A drone's stabilised camera hangs in a yoke with a round housing on each side. The left housing holds the tilt motor and is open outward. Design the piece that closes it, keeps dust and fingers out, and covers the wires.

Distances are from the camera's centre plane, outward along the tilt axis; x runs to the tail and z up from that axis. The housing's rim is at 21.3 mm. Its outline is a circle of 9.27 mm radius joined to a tail that ends at x = 13.6, z = ±5.1. Its round opening is 16.7 mm across and 3 mm deep. Screw heads inside, within 5.9 mm of the axis and at x = 10.5, reach 20.6 mm.

A 1.2 mm bundle of wires runs from the tail to the axis, centred at 20.4 mm. It leaves the tail at z = 2.85 mm, passes above the screw heads, and comes down to the axis between the inner ones. As the camera swings, nothing may stand out past 22.8 mm. There is no load beyond handling. Yearly need: 60,000.

With 1.5 mm of room outside the rim, the cap is a plate 1.2 mm thick that follows the housing's outline. Its edge leans in by 18°, which takes 0.4 mm off the outer corner, the part that sweeps widest as the camera swings.

A ring on the inside, 16.6 mm across and 1.2 mm deep, enters the round opening with 0.05 mm of play all round and centres the cap. Its end is chamfered. The ring is 1 mm thick, so its inner radius of 7.3 mm clears the screw heads.

The wires would run into the ring on their way from the tail, so it is cut away there over 8 mm of height.

It is moulded in PC-ABS and glued to the rim, which saves screws where there is no depth for them. The price is that the motor can't be reached again without breaking the joint.

The model, in OpenSCAD:

```openscad
// Motor cap.

$fn = 96;

DRAFT = 0.7;  // degrees, by which the housing's walls lean in; the cap's short ring is straight
SLOPE = tan(DRAFT);
BARREL_R = 9.4;
CAMERA_HALF = 10.5;
YOKE_HALF = 21.3;
YOKE_CAP = 1.2;
BRIDGE_X = 12.3;
BRIDGE_T = 1.4;
TAIL_H = 5.2;
TAIL_END = BRIDGE_X + BRIDGE_T;
eps = 0.01;

lean = (YOKE_HALF - CAMERA_HALF) * SLOPE;

// A boss, r in radius at z0, that narrows toward z1.
module post(r, z0, z1, draft = DRAFT) {
    translate([0, 0, z0])
        cylinder(h = z1 - z0, r1 = r, r2 = r - (z1 - z0) * tan(draft));
}

// The outline of a side housing: a barrel with a tail.
module teardrop(y0, y1, draft = DRAFT, by = 0) {
    r = 1.6;
    post(BARREL_R - by, y0, y1, draft);
    hull()
        for (x = [3 + r, TAIL_END - r], y = [-TAIL_H + r, TAIL_H - r])
            translate([x, y, 0])
                post(r - by, y0, y1, draft);
}

module ring() {
    rotate_extrude()
        polygon([
            [7.3, YOKE_HALF + eps],
            [8.3, YOKE_HALF + eps],
            [8.3, YOKE_HALF - 0.9],
            [8, YOKE_HALF - 1.2],
            [7.3, YOKE_HALF - 1.2]
        ]);
}

// outlines in (x, z), heights toward the left
rotate([90, 0, 0]) {
    teardrop(YOKE_HALF, YOKE_HALF + YOKE_CAP, 18, lean);
    difference() {
        ring();
        translate([5, -4, YOKE_HALF - 2])
            cube([5, 8, 2 + 2 * eps]);  // the loom passes here
    }
}
```
